The pedestal of a small robot has two upright steel walls, each 20 mm thick. Bars between them keep them parallel while the top and foot plates are screwed on, and brace them afterwards.

- The walls' inner faces are 204 mm apart.
- At each end an M8 x 30 screw comes through a 9 mm hole in the wall. Its head sits 11 mm outside the inner face, so 19 mm of it reaches the bar.
- Each screw may pull with 15 kN. The walls are S235.
- In an emergency stop the walls carry about 9 kN downward; allow 2 % of that, 0.2 kN, along one bar in either direction.
- Indoor press shop, some oil mist.
- 200 bars a year.

The bar's length sets the gap between the walls, so its two end faces are what matters. I take bright round bar in free-cutting steel, face it to 204 mm on the lathe and leave the outside as drawn. Zinc plating is enough indoors.

The bracing force is small; the screw's pull settles the diameter. A 20 mm bar with 0.5 mm chamfers has an end face 19 mm across. Less the wall's 9 mm hole, 220 mm² bears on the wall, and 15 kN gives 68 MPa. A 14 mm bar would leave 69 mm² and 217 MPa, close to the yield of S235.

Each end is tapped M8, 24 mm deep, so the 19 mm of screw stops 5 mm short of the bottom and the wall is always pulled home.

The model, in OpenSCAD:

```openscad
// Pedestal bar.

$fn = 96;

PLATE = 20;
PEDESTAL_W = 244;
BAR_D = 20;
BAR_L = PEDESTAL_W - 2 * PLATE;

thread = 8;
chamfer = 0.5;
eps = 0.01;

module disc(d, z0, z1) {
    translate([0, 0, z0])
        cylinder(d = d, h = z1 - z0);
}

module chamfered_bar(d, length, c) {
    rotate_extrude()
        polygon([
            [0, 0],
            [d / 2 - c, 0],
            [d / 2, c],
            [d / 2, length - c],
            [d / 2 - c, length],
            [0, length]
        ]);
}

difference() {
    chamfered_bar(BAR_D, BAR_L, chamfer);
    disc(thread, -eps, 3 * thread);
    disc(thread, BAR_L - 3 * thread, BAR_L + eps);
}
```
